- Job: holds up the middle of a robot's thin plastic base shell, one post on each side.
- Datum: the centre of a 6.6 mm hole in the 4 mm chassis plate, at the plate's top face. A screw comes up through it.
- Above: the shell's inner face crosses the post's axis 179.1 mm over the datum. It slopes 7 degrees, rising to the rear.
- A screw enters square to that slope, through a 2 mm cover with a 4.5 mm hole and the 3 mm shell with a 5.5 mm hole.
- Room: a battery tray begins 29 mm ahead of the axis, a motor bracket 13.6 mm behind it.
- Load: a hand leaning on the cover, 200 N down.
- Indoors, dry. 40 a year.

The post is a plain strut between two screws, so it can be cut from bar. I take 16 mm square 6061-T6. It stays 5.6 mm clear of the motor bracket, and 200 N on 256 mm² is only 0.8 MPa, so the threads set the size and not the load.

The top is sawn at 7 degrees. The shell then lies flat on the whole end face; on a square end it would rest on one edge and bend when the screw is tightened. The length on the axis is 179.1 mm.

The foot has an M6 thread, 20 mm deep and along the axis. The top has an M4 thread, 14 mm deep, drilled square to the slope so that the screw's head seats flat on the cover. The square bar gives the saw and the drilling jig a flat to locate on, which keeps slope and thread in line.

The part in FreeCAD (millimetres):

```python
"""Middle post."""

import math

import FreeCAD as App
import Part
from FreeCAD import Vector

DOWN = Vector(0, 0, -1)
PITCH = {3: 0.5, 4: 0.7, 5: 0.8, 6: 1.0, 8: 1.25}  # ISO 261 coarse


def tan(degrees):
    return math.tan(math.radians(degrees))


BASE_WALL = 3
TOP_Z, TOP_SLOPE = 212, 7
SHELL_POSTS = {"front": (-166, 35), "middle": (131, 156), "rear": (318, 150)}
SHELL_POST, POST_TAP = 16, 14  # square bar
STEEL_T = 4
CHASSIS_Z, NOSE_Z, STEP_X = 42, 100, -68
CHASSIS_TOP, NOSE_TOP = CHASSIS_Z + STEEL_T, NOSE_Z + STEEL_T
END_TAP = 20


def tapped(shape, at, outward, m, depth):
    """A blind thread, with three pitches of drilled hole and the drill's point under it."""
    core, drilled = (m - PITCH[m]) / 2, depth + 3 * PITCH[m]
    inward = outward * -1
    thread = Part.makeCylinder(m / 2, depth, at, inward)
    drill = Part.makeCylinder(core, drilled, at, inward)
    point = Part.makeCone(core, 0, core / tan(59), at + inward * drilled, inward)
    return shape.cut(thread).cut(drill).cut(point)


BASE_TOP = App.Placement(Vector(0, 0, TOP_Z), App.Rotation(Vector(0, 1, 0), -TOP_SLOPE))


def on_top(points):
    """Places of the plan, measured along the base's sloping top."""
    return [(x / math.cos(math.radians(TOP_SLOPE)), y) for x, y in points]


def post_foot(row):
    return NOSE_TOP if SHELL_POSTS[row][0] < STEP_X else CHASSIS_TOP


def post_top(row):
    """Where the cover screw's axis leaves the underside of the base shell."""
    ((x, y),) = on_top([SHELL_POSTS[row]])
    return BASE_TOP.multVec(Vector(x, y, -BASE_WALL))


row = "middle"

length = post_top(row).z - post_foot(row)
half = SHELL_POST / 2
rise = half * tan(TOP_SLOPE)
side = Part.makePolygon([
    Vector(-half, -half, 0),
    Vector(half, -half, 0),
    Vector(half, -half, length + rise),
    Vector(-half, -half, length - rise),
    Vector(-half, -half, 0),
])
post = Part.Face(side).extrude(Vector(0, SHELL_POST, 0))
post = tapped(post, Vector(0, 0, 0), DOWN, 6, END_TAP)
post = tapped(post, Vector(0, 0, length), BASE_TOP.Rotation.multVec(Vector(0, 0, 1)), 4, POST_TAP)

result = post
Part.show(result)
```
